- Joins a robot arm's foot to a pedestal that has a different bolt pattern. 3,000 a year.
- Angles and radii count from the arm's vertical axis.
- Above: the foot, a Ø148 body with four lugs 20 mm wide that reach Ø190 at 45°, 135°, 225° and 315°. Four M8 bolts come down through the lugs on Ø170 and reach 16 mm below the foot.
- Below: the pedestal's eight M8 bolts come up on Ø125, the first at 22.5°.
- Two Ø8 pins, 67 mm from the axis at 90° and 270°, must place foot, riser and pedestal together and enter each neighbour by 8 mm.
- Load: 790 Nm about the vertical when a brake slips, and as much in tilting.
- Dry hall with wood dust; nothing may stand out beyond the foot's lugs.

The two bolt circles don't coincide, so one plate can take both sets of bolts as plain threads: four from above, eight from below.

Aluminium 6061-T6 plate 19 mm thick gives the foot's bolts 16 mm of thread, twice their diameter, and leaves 3 mm under them. The eight lower bolts at 20 Nm pull 12.5 kN each and hold 8 × 12.5 kN × 0.15 × 62.5 mm = 940 Nm by friction, above the 790 Nm asked; the four upper ones hold 640 Nm, and the pins take the rest. Tilting adds 2 × 790 / (8 × 0.0625) = 3.2 kN to the most loaded lower bolt and 2 × 790 / (4 × 0.085) = 4.65 kN to the most loaded upper one, both well below the preload.

The outline follows the foot: Ø148 with four lugs, blended at 10 mm so that a cutter can run round. Both pin holes go right through at 7.98 mm and grip the pins, so one reamed pair places both neighbours. The plate is milled, drilled and tapped, then tumbled and anodised; the pin holes are reamed last, because the coat would narrow them.

The model, in OpenSCAD:

```openscad
/* Riser. */

$fn = 96;

PRESS = 0.02;
PORT_D = 148;
FOOTPRINT = 190;
FOOT_PCD = 170;
LUG_BLEND = 10;
RISER_T = 19;
DOWEL_R = 67;
ANCHOR_R = 62.5;
ANCHOR_ANGLES = [for (k = [0:7]) 22.5 + 45 * k];
eps = 0.1;

function spaced(count, first = 0) = [for (k = [0:count - 1]) first + k * 360 / count];

module around(r, angles) {
    for (a = angles)
        rotate(a) translate([r, 0]) children();
}

module slot(length, width) {
    hull()
        for (side = [-1, 1])
            translate([side * length / 2, 0]) circle(d = width);
}

module foot_outline() {
    offset(r = -LUG_BLEND) offset(delta = LUG_BLEND) {
        circle(d = PORT_D, $fn = 288);
        around(FOOT_PCD / 2 - 10, spaced(4, 45))
            slot(20, FOOTPRINT - FOOT_PCD);
    }
}

module hole(d) {
    translate([0, 0, -eps]) cylinder(d = d, h = RISER_T + 2 * eps);
}

difference() {
    linear_extrude(RISER_T) foot_outline();

    // M8 for the foot's bolts and for the pedestal's
    around(FOOT_PCD / 2, spaced(4, 45)) hole(8);
    around(ANCHOR_R, ANCHOR_ANGLES) hole(8);

    around(DOWEL_R, [90, 270]) hole(8 - PRESS);
}
```
